Operators of a boring head lay parts of up to 2 kg on two covered posts on top of the housing. This part is the base that joins the posts to the housing. Sizes are in mm from its centre; y runs across the spindle.

- Posts: two pieces of mild steel bar, each 38 along the spindle, 18 across and 52 high, centred at y -32 and 32. They must never work loose.
- Housing: a flat pad, 44 x 88, centred at y 5, with one M6 thread at y 0 and a 5 mm spring pin at y 32 that stands 8 proud.
- A part laid on one post presses with 20 N, 32 off the centre. The rest mustn't twist when it is knocked.
- Coolant mist reaches it.
- The yearly need is 40.

Posts that mustn't work loose are best welded, so the base is S235, the same kind of steel. It is sawn from 50 x 12 mm flat bar, 104 mm long, milled to a section of 49 x 11 mm and drilled with two holes.

The width leaves 5.5 mm on each side of the 38 mm posts, enough for a weld fillet of 4 mm. The load is small: 20 N x 32 mm = 0.64 N m.

One M6 screw in the middle holds the plate down. Its head is sunk 0.5 mm below the top, with 4.5 mm of steel under it. A single screw would let the rest turn, so a 5.2 mm hole takes the housing's spring pin, 32 mm away. The post above covers that hole and shuts the pin in. The welded rest is blackened and then oiled against rust: the black layer alone hardly keeps it off, so the oil is renewed when coolant has washed it away.

The model, in CadQuery:

```python
"""Rest plate."""

import cadquery as cq

EDGE = 0.5  # the screw's head lies so far below the top
CLEAR = {4: 4.5, 5: 5.5, 6: 6.6, 8: 9, 10: 11, 12: 13.5}
COUNTERBORE = {4: 8, 5: 9.5, 6: 11, 8: 14}
CAP_SCREW = (6, 16)
REST_L, REST_W, REST_T = 49, 104, 11
POST_PITCH = 64
REST_PIN_HOLE_D = 5.2

REST_PIN_PLACE = (0, POST_PITCH / 2)
REST_GRIP = REST_T - CAP_SCREW[0] - EDGE

plate = (
    cq.Workplane("XY")
    .box(REST_L, REST_W, REST_T, centered=(True, True, False))
    .faces(">Z")
    .workplane()
    .cboreHole(CLEAR[CAP_SCREW[0]], COUNTERBORE[CAP_SCREW[0]], REST_T - REST_GRIP)
    .pushPoints([REST_PIN_PLACE])
    .hole(REST_PIN_HOLE_D)
)

result = plate
```
